This ring joins three round parts of a rotating air chuck and keeps them on one axis. 60 are needed a year.

From the neck's front face, going forward:

- Neck: 172 outside, 134 bore, six M8 threads on a 154 circle.
- Air cylinder: its 128 body passes back through the ring into the neck. Its 170 flange, 10 thick, has six holes on the same circle and is held by M8 x 55 screws.
- Barrel: 200 outside, 172 bore, eight M6 threads on a 186 circle in its rear face. It surrounds the flange.
- The ring may add at most 25 to the length.
- Forces: two pistons of 6.7 kN each, in either direction, and 1,500 N of tube weight 360 ahead. 125 rpm.
- No screw head may stand out at the rear.

Three parts must run true to each other, so the ring carries a spigot on each side: 133.94 for the neck and 171.94 for the barrel, both 3 mm high. Its 128.06 bore guides the cylinder. I turn it from 6061-T6 tube and anodise it.

The disc is 200 across and 20 thick. The cylinder's flange rests on the front spigot, and its six M8 screws run through plain 9 mm holes into the neck. They clamp cylinder, ring and neck together, with 55 - 10 - 23 = 22 mm left for the thread.

The barrel is held from behind by eight M6 screws. Their 11 mm counterbores are 8 deep, so the heads lie below the surface. They start 87.5 mm from the axis, just outside the neck's 86, so a key reaches them with the neck in place. Both pistons together load each M6 with 13.4 / 8 = 1.7 kN. The tube's weight, 340 mm ahead of this joint, adds at most 4 x 510 / (8 x 0.186) = 1,400 N.

The part in OpenSCAD (millimetres):

```openscad
// Nose base.

$fn = 96;

CLEAR_6 = 6.6;
CLEAR_8 = 9;
CAP_HEAD_6 = 10;
NECK_D = 134;
// Bolt circles: diameter, count, first angle
NECK_BOLTS = [154, 6, 0];
NOSE_D = 200;
NOSE_BORE = 172;
NOSE_BASE = 20;
NOSE_BOLTS = [186, 8, 22.5];
DRAW_CYLINDER_D = 128;
NOSE_SINK = 8;

fit = 0.06;     // diametral clearance of the spigots and the bore
spigot = 3;     // length of the spigot on each side
edge = 0.5;     // chamfer of all outer corners
eps = 0.01;


// Places its children on a bolt circle (diameter, count, first angle).
module ring(circle) {
    for (k = [0 : circle[1] - 1])
        rotate([0, 0, circle[2] + 360 * k / circle[1]])
            translate([circle[0] / 2, 0, 0])
                children();
}

// A hole up from z = 0, open below.
module drill(d, depth) {
    translate([0, 0, -eps])
        cylinder(d = d, h = depth + eps);
}

module counterbore(clear, head, depth, sink) {
    drill(clear, depth);
    drill(head + 1, sink);
}

// The flange with a spigot on each side, with all outer corners chamfered.
module turned() {
    bore = (DRAW_CYLINDER_D + fit) / 2;
    neck = (NECK_D - fit) / 2;
    rim = NOSE_D / 2;
    nose = (NOSE_BORE - fit) / 2;
    bottom = -spigot;
    top = NOSE_BASE + spigot;

    rotate_extrude($fn = 384)
        polygon([
            [bore + edge, bottom],
            [neck - edge, bottom], [neck, bottom + edge],
            [neck, 0],
            [rim - edge, 0], [rim, edge],
            [rim, NOSE_BASE - edge], [rim - edge, NOSE_BASE],
            [nose, NOSE_BASE],
            [nose, top - edge], [nose - edge, top],
            [bore + edge, top], [bore, top - edge],
            [bore, bottom + edge]
        ]);
}

module nose_base() {
    difference() {
        turned();
        ring(NECK_BOLTS)
            drill(CLEAR_8, NOSE_BASE + spigot + eps);
        ring(NOSE_BOLTS)
            counterbore(CLEAR_6, CAP_HEAD_6, NOSE_BASE + eps, NOSE_SINK);
    }
}

nose_base();
```
